A pool robot gets its power through a floating cable that plugs in at one corner of its deck. This part carries the connector there. 200 are needed a year.

Datum: the deck's top face and the axis of a 24.6 mm hole in it.
- Deck and doubler are together 4 mm thick, of stainless sheet with sharp hole edges. Four 4.5 mm holes lie on a 17 mm radius, at 60, 150, 240 and 330 degrees. M4 screws reach 8 mm above the deck.
- The connector's socket has an M25 x 1.5 thread, 12 mm long. Its face must stand 80 to 110 mm above the deck.
- An 8 mm lead with a 16 mm plug on its end must pass down through the part and the deck.
- Staff tug the cable sideways with 100 N, 38 mm above the socket's face.
- A rim stands 27 mm from the axis on one side, and the deck's flat ends 24 mm away on another. An M4 button-head screw sits on the deck 26.8 mm from the axis: its head comes within 23 mm, and its 2.5 mm key must reach it from above past the finished post.
- It lives in chlorinated water.

The part is a hollow post, open to the water at its foot, so it needs strength and room for a plug, but no seal. Acetal bar, turned from both ends, stands the water and takes threads without inserts.

The post is 44 mm across and 94 mm high. The tug gives 100 x (94 + 38) = 13.2 N m at the deck. Tipping about its edge, the worst screw sees about 200 N, which 8 mm of M4 thread in acetal holds easily. The four threads sit between the 23.5 mm bore and the outside, with about 3 mm of wall on either side.

At the foot the bore narrows to 19 mm, which still passes the 16 mm plug. That leaves a 24 mm spigot with a 2.5 mm wall. It reaches 5 mm down, through the 4 mm of sheet, and so keeps the lead off the steel edges. The top 16 mm widens to a 48 mm cap round the M25 thread, which is 15 mm deep for the socket's 12.

The part in CadQuery (millimetres):

```python
"""Cable post."""

import math
import cadquery as cq

PITCH = {3: 0.5, 4: 0.7, 5: 0.8, 6: 1.0}
TAP_DRILL = {3: 2.5, 4: 3.3, 5: 4.2, 6: 5.0}
POST_D = 44
POST_H = 94
POST_CAP_D = 48
POST_CAP = 16
POST_CORE, POST_THREAD, POST_THREAD_L, POST_SCREW_R = 23.5, 25, 15, 17  # M25 x 1.5 for the connector
POST_BORE, POST_SPIGOT_D, POST_SPIGOT, POST_CORE_Z = 19, 24, 5, 3  # the spigot is the lead's grommet in the deck


def polar(r, angle):
    return r * math.cos(math.radians(angle)), r * math.sin(math.radians(angle))


def tapped(size, depth, points):
    """A blind metric thread, with its core hole drilled three pitches further."""
    thread = cq.Workplane("XY").pushPoints(points).circle(size / 2).extrude(depth)
    core_hole = cq.Workplane("XY").pushPoints(points).circle(TAP_DRILL[size] / 2).extrude(depth + 3 * PITCH[size])
    return thread.union(core_hole)


POST_SCREWS = [polar(POST_SCREW_R, 60 + 90 * k) for k in range(4)]


def post_profile():
    r, cap, spigot = POST_D / 2, POST_CAP_D / 2, POST_SPIGOT_D / 2
    return [(spigot - 0.5, -POST_SPIGOT), (spigot, 0.5 - POST_SPIGOT), (spigot, 0), (r - 0.5, 0), (r, 0.5), (r, POST_H - POST_CAP - 2), (cap, POST_H - POST_CAP), (cap, POST_H - 4), (cap - 4, POST_H)]


r, core = POST_BORE / 2, POST_CORE / 2
part = (
    cq.Workplane("XZ")
    .polyline([(r + 1, -POST_SPIGOT), *post_profile(), (core, POST_H), (core, POST_CORE_Z), (r, POST_CORE_Z - 0.6 * (core - r)), (r, 1 - POST_SPIGOT)])
    .close()
    .revolve(360, (0, 0, 0), (0, 1, 0))
)
part = part.cut(cq.Workplane("XY", origin=(0, 0, POST_H)).circle(POST_THREAD / 2).extrude(-POST_THREAD_L))
part = part.cut(tapped(4, 12, POST_SCREWS))

result = part
```
